A small air-cooled engine has a sheet-metal duct round each cylinder. Its outer end needs a cover that also fixes the duct to the cylinder head.

- Datum: the duct's open edge, 152 x 108 mm outside with 24 mm corner radii, in 1 mm aluminium. The joint must be permanent and airtight.
- Two M4 bosses on the head, 48 mm each side of centre, end 18 mm outward from that edge.
- The cylinder reaches 11 mm outward in the middle. Its outermost fin, 110 x 100 mm with 20 mm corner radii, reaches 7.75 mm outward.
- Keep the whole cover within 25 mm of the edge.
- Cooling air leaves at about 70 °C; the fins may reach 150 °C. The engine turns at 7,500 rpm.
- Two per engine, 48 a year.

Heat rules out common plastics, and the duct is aluminium, so I choose 1 mm 5052-H32 and weld the two together. This alloy also forms well. A simple punch and die press the cap in one shallow draw; folding it from flat would leave four corners to weld on each of 48 caps a year.

The skirt is 19 mm deep, which puts the inner face on the screw bosses at 18 mm. The outer edge has a 17 mm radius, so the metal flows gently into the wall. Inside, it clears the outermost fin by 1.8 mm. The flat face stays wide enough for the screw heads round two 4.5 mm holes.

Between the screws, a panel of 78 x 66 mm is raised by 3 mm. It stiffens the flat sheet against engine vibration. Its sides slope at 30° and blend with 4 mm radii, so the same stroke can form it. Total height is 22 mm.

The model, in CadQuery:

```python
"""Shroud cap. x points outward from the crankshaft's axis; the open edge of the duct, here called the shroud, lies at x = 196."""

import math
import cadquery as cq

CLEARANCE = {3: 3.4, 4: 4.5, 5: 5.5, 6: 6.6}
SHROUD_X, SHROUD_SIZE, SHROUD_CORNER, SHROUD_EDGE, SHROUD_SCREW_Y = (100, 215), (152, 108), 24, 17, 48
CAP_PANEL, PANEL_RISE, PANEL_SLOPE, PANEL_BLEND = (78, 66, 12), 3, 30, 4  # the raised panel between the cap's screws
SHROUD_WALL = 1
SHROUD_SEAM_X = 196
HEAD_X = SHROUD_X[1] - SHROUD_WALL


def tan(degrees):
    return math.tan(math.radians(degrees))


def rounded_rectangle(width, height, corner):
    return cq.Sketch().rect(width, height).vertices().fillet(corner)


def shroud_body(inset, start, end=SHROUD_X[1]):
    """The outside of shroud and cap from one x to another, or the room that lies so far inside them."""
    (width, height, corner), narrower = CAP_PANEL, inset * tan(PANEL_SLOPE / 2)
    top = end - inset
    panel = (
        cq.Workplane("YZ", origin=(top, 0, 0))
        .placeSketch(rounded_rectangle(width - 2 * narrower, height - 2 * narrower, corner - narrower))
        .extrude(PANEL_RISE, taper=90 - PANEL_SLOPE)
    )
    panel_foot = cq.selectors.BoxSelector(
        (top - 1, -width / 2 - 1, -height / 2 - 1),
        (top + 1, width / 2 + 1, height / 2 + 1),
        boundingbox=True,
    )
    return (
        cq.Workplane("YZ", origin=(start, 0, 0))
        .placeSketch(
            rounded_rectangle(SHROUD_SIZE[0] - 2 * inset, SHROUD_SIZE[1] - 2 * inset, SHROUD_CORNER - inset)
        )
        .extrude(top - start)
        .faces(">X")
        .edges()
        .fillet(SHROUD_EDGE - inset)
        .union(panel)
        .edges(panel_foot)
        .fillet(PANEL_BLEND + inset)
        .faces(">X")
        .edges()
        .fillet(PANEL_BLEND - inset)
    )


outer, inner = (shroud_body(inset, SHROUD_SEAM_X) for inset in (0, SHROUD_WALL))
screw_holes = (
    cq.Workplane("YZ", origin=(HEAD_X, 0, 0))
    .pushPoints([(-SHROUD_SCREW_Y, 0), (SHROUD_SCREW_Y, 0)])
    .circle(CLEARANCE[4] / 2)
    .extrude(SHROUD_WALL)
)
cap = outer.cut(inner).cut(screw_holes)

result = cap
```
